Design the carrier that hangs a drone's flight battery under its body plate; 300 a year. Datum: the plate's underside at the craft's centre, y to the nose.

- Pack: 156 wide, 192 long, 68 mm high, 4.1 kg, centred at y = 56. It slides in from the nose on 4 mm pads, must stop in the same place each time, and gets warm.
- Fittings under the plate at the nose hang 8 mm down; the pack passes below them.
- M4 holes in the plate at (±91, −20) and (±91, 32). Leg sockets, 35 mm across, stand at (±115, ±58).
- Two 20 mm straps run lengthwise round pack and carrier at x = ±40.
- Three hose unions, 15 mm high, hang from it on M3 screws at (0, −3) and (±66, 8). A tank lies 130 mm below the plate.
- Hard landings, spray.

A pack that slides in endways wants a channel open at the nose. One sheet bent to a hat section gives floor, walls and flanges without a joint. I use 2 mm 5052-H32, which bends to a 2 mm radius without cracking and resists spray.

Its height adds up from the plate: 14 mm of free space, of which the fittings take 8, then 68 mm of pack, 4 mm of pad and the 2 mm floor make 88 mm. That leaves over 40 mm above the tank for the unions. The walls stand 160 mm apart, 2 mm clear of the pack on each side.

The floor is as long as the pack, so the straps wrap both tightly. The walls narrow upward to flanges from y = −30 to 44, which carry the four screws and stay clear of the leg sockets.

At the tail a lip 24 mm high stops the pack, with room for a pad. It is 50 mm wide and so passes between the straps. Windows in floor and walls let air to the pack and save weight.

The model, in CadQuery:

```python
"""Battery tray. z = 0 is the underside of its floor, 88 mm below the plate's underside."""

import cadquery as cq

CLEAR = {3: 3.4, 4: 4.5, 5: 5.5}
TEE_Y = 8
BRANCH_X = 74
BATTERY, BATTERY_Y = (156, 192, 68), 56  # two 6S blocks of 190 x 76 x 65 side by side, under one wrap
TRAY_T, TRAY_BEND_R, TRAY_W, TRAY_H, TRAY_FLANGE = 2, 2, 160, 88, 18
TRAY_LIP_W = 50
TRAY_LIP_H = 24
TRAY_FLOOR_YS, TRAY_FLANGE_YS = (BATTERY_Y - BATTERY[1] / 2, BATTERY_Y + BATTERY[1] / 2), (-30, 44)
TRAY_SCREWS = [(x, y) for x in (-91, 91) for y in (-20, 32)]
PAD_T = 4
UNION_SCREWS = [(x, TEE_Y - 11 * (x == 0)) for x in (0, BRANCH_X - 8, 8 - BRANCH_X)]


def tray_cutouts():
    """Cooling windows, and holes for the three hose unions."""
    slots = (
        cq.Workplane("XY")
        .pushPoints([(x, y) for x in (-65, 65) for y in (52, 112)])
        .slot2D(50, 12, 90)
        .extrude(TRAY_T)
    )
    middle = cq.Workplane("XY").center(0, 74).rect(50, 110).extrude(TRAY_T).edges("|Z").fillet(8)
    holes = cq.Workplane("XY").pushPoints(UNION_SCREWS).circle(CLEAR[3] / 2).extrude(TRAY_T)
    return slots.union(middle).union(holes)


def tray_window():
    """In each wall, by y and height"""
    return (
        cq.Sketch()
        .polygon([(-18, 20), (106, 20), (34, 66), (-12, 66), (-18, 20)])
        .vertices()
        .fillet(6)
    )


TRAY_SLOPE = (10, TRAY_H - 10)  # between these heights the walls narrow from the floor's length to the flanges'
TRAY_LIP_Y = TRAY_FLOOR_YS[0] - PAD_T

x, (f0, f1), (g0, g1), (low, high) = TRAY_W / 2, TRAY_FLOOR_YS, TRAY_FLANGE_YS, TRAY_SLOPE
outer, stop = TRAY_BEND_R + TRAY_T, TRAY_LIP_Y

hat = (
    cq.Workplane("XZ")
    .moveTo(0, 0)
    .lineTo(x + TRAY_T - outer, 0)
    .tangentArcPoint((x + TRAY_T, outer), relative=False)
    .lineTo(x + TRAY_T, TRAY_H - TRAY_T - TRAY_BEND_R)
    .tangentArcPoint((x + TRAY_T + TRAY_BEND_R, TRAY_H - TRAY_T), relative=False)
    .lineTo(x + TRAY_FLANGE, TRAY_H - TRAY_T)
    .lineTo(x + TRAY_FLANGE, TRAY_H)
    .lineTo(x + outer, TRAY_H)
    .tangentArcPoint((x, TRAY_H - outer), relative=False)
    .lineTo(x, TRAY_T + TRAY_BEND_R)
    .tangentArcPoint((x - TRAY_BEND_R, TRAY_T), relative=False)
    .lineTo(0, TRAY_T)
    .close()
    .extrude(f1, both=True)
    .mirror("YZ", union=True)
)
side = (
    cq.Workplane("YZ")
    .polyline([(f0, 0), (f1, 0), (f1, low), (g1, high), (g1, TRAY_H), (g0, TRAY_H), (g0, high), (f0, low)])
    .close()
    .extrude(TRAY_W, both=True)
)
window = cq.Workplane("YZ").placeSketch(tray_window()).extrude(TRAY_W, both=True)
lip = (
    cq.Workplane("YZ")
    .moveTo(f0, TRAY_T)
    .lineTo(stop + TRAY_BEND_R, TRAY_T)
    .tangentArcPoint((stop, TRAY_T + TRAY_BEND_R), relative=False)
    .lineTo(stop, TRAY_LIP_H)
    .lineTo(stop - TRAY_T, TRAY_LIP_H)
    .lineTo(stop - TRAY_T, outer)
    .tangentArcPoint((stop - TRAY_T + outer, 0), relative=False)
    .lineTo(f0, 0)
    .close()
    .extrude(TRAY_LIP_W / 2, both=True)
)
screws = (
    cq.Workplane("XY", origin=(0, 0, TRAY_H))
    .pushPoints(TRAY_SCREWS)
    .circle(CLEAR[4] / 2)
    .extrude(-TRAY_T)
)
tray = hat.intersect(side).cut(window).cut(tray_cutouts()).union(lip).cut(screws)

result = tray
```
